This part forms one end of a hand-held indoor bead puzzle and turns two rows of loose 12 mm balls (±0.1) back on themselves. 40,000 a year.

Datum: middle of the joint face's lower edge; x along it, y into the part, z up. In mm:

- Tracks arrive at x = ±10.5 and ±52.5. Section: vee 8 wide, tip z 10.7, rim z 13; walls 12.7 apart to z 20.5; 45° lips to a 10.5 mouth, open at z 24.
- Each turn holds five balls, slack under 1.
- Neighbouring sides end at x = ±68.5, edges rounded 4 above, 2 below.
- 6 x 25 dowels enter halfway at x = ±44 and ±60, z 6.
- A shuttle's tongue, 43 wide and 3 thick, underside z 4.5, reaches up to 3.5 in, travels ±10.5 and presses up or down with 150 N.
- Balls slightly across the inner joints must ease off as the shuttle moves.
- Depth: 43 at most.

Five balls set the bend. With a 42 mm span and 18.5 mm rise, the centre-line radius is 21.2 mm and the arc 165.5°; the balls take 164.7°, leaving 0.3 mm. A depth of 35.75 mm then keeps 10.9 mm of wood behind the track.

I rout it from beech, grain along x. Both tracks run out at the joint face, because undercutting tools can't lift through the lips.

The tongue's groove is 3.5 mm high for 0.5 mm of play, and 4 mm deep. It keeps full depth to x = ±32, the end of the tongue's travel, then runs out on the cutter's 8 mm radius. With the load spread over the tongue, its 4.5 mm floor sees 150 × 4 / (43 × 4.5² / 6) = 4 MPa across the grain, against about 7.

Ramps at 11° ease balls off the inner joints, under 2 mm of lip. Dowel holes are 13.5 mm deep, with countersinks for spare glue. The outer corners have a 22 mm radius.

CAD program (CadQuery, mm):

```python
"""End block. Two bends and the guide groove. The joint face lies on y = 0, the grain along x."""

from math import radians, tan
import cadquery as cq

WIDTH, LENGTH, THICK = 137, 120, 24
CORNER_R, TOP_R, BOTTOM_R = 22, 4, 2
TUNNEL_W, MOUTH = 12.7, 10.5
FLOOR_Z, WALL_H = 13, 7.5
VEE_W, VEE_ANGLE = 8, 30
STRAIGHT = 48.5  # four balls and their slack; a whole loop has 1.6 on its centre line and 3.6 along its outer wall
SPAN, RISE = 42, 18.5  # centre line of a bend: five balls and their slack, a little short of a half circle
THROW = 10.5  # from the middle to either stop, where the slider's track closes a loop
FRAME_LEAD = (10, 2)
LEAD_LIP = 2  # the wood that stays above them
SLIDER_W = 43
SLIDER_Z = 0.5  # it rides clear of the table, and so much above the frame
PLAY = 0.5  # running clearance before varnish
TONGUE_T = 3
GROOVE_Z = 4.5
GROOVE_DEPTH, GROOVE_R = 4, 8  # it runs out beyond the stops
DOWEL_D = 6
DOWEL_XS, DOWEL_Z, DOWEL_DEPTH = (44, 60), 6, 13.5
TRAP_D = 8  # countersink that takes up spare glue
END_D = (LENGTH - STRAIGHT) / 2
BEND_R = (SPAN**2 / 4 + RISE**2) / (2 * RISE)
BEND_X, BEND_Y = THROW + SPAN / 2, RISE - BEND_R  # a bend's centre, from the middle of the joint face
VEE_Z = FLOOR_Z - VEE_W / 2 * tan(radians(VEE_ANGLE))
STOP_X = THROW + SLIDER_W / 2
GROOVE_H = TONGUE_T + PLAY
DOWELS = [(side * x, DOWEL_Z) for side in (-1, 1) for x in DOWEL_XS]


def track_section(x):
    lip_z = FLOOR_Z + WALL_H
    half = [(VEE_W / 2, FLOOR_Z), (TUNNEL_W / 2, FLOOR_Z), (TUNNEL_W / 2, lip_z),
            (MOUTH / 2, lip_z + (TUNNEL_W - MOUTH) / 2), (MOUTH / 2, SLIDER_Z + THICK)]
    return [(x + u, z) for u, z in [(0, VEE_Z), *half, *[(-u, z) for u, z in half[::-1]]]]


def lead_in(x, half, depth):
    return (
        cq.Workplane("XY", origin=(x, 0, FLOOR_Z))
        .polyline([(-half, 0), (half, 0), (0, depth)])
        .close()
        .extrude(THICK - LEAD_LIP - FLOOR_Z)
    )


block = (
    cq.Workplane("XY")
    .box(WIDTH, END_D, THICK, centered=(True, False, False))
    .edges("|Z and >Y")
    .fillet(CORNER_R)
)
for level, r in ((">Z", TOP_R), ("<Z", BOTTOM_R)):
    block = block.edges(f"{level} and (not <Y)").fillet(r)  # all round but the joint face

for x in (-BEND_X, BEND_X):
    bend = (
        cq.Workplane("XZ", origin=(x, BEND_Y, 0))
        .polyline(track_section(BEND_R))
        .close()
        .revolve(360, (0, 0, 0), (0, 1, 0))
    )
    block = block.cut(bend)

for x in (-THROW, THROW):
    block = block.cut(lead_in(x, *FRAME_LEAD))

groove = (
    cq.Workplane("XY", origin=(0, GROOVE_DEPTH - GROOVE_R, GROOVE_Z))
    .slot2D(2 * STOP_X + 2 * GROOVE_R, 2 * GROOVE_R)
    .extrude(GROOVE_H)
)
block = block.cut(groove)

result = (
    block.copyWorkplane(cq.Workplane("XZ"))
    .pushPoints(DOWELS)
    .cskHole(DOWEL_D, TRAP_D, 90, DOWEL_DEPTH)
)
```
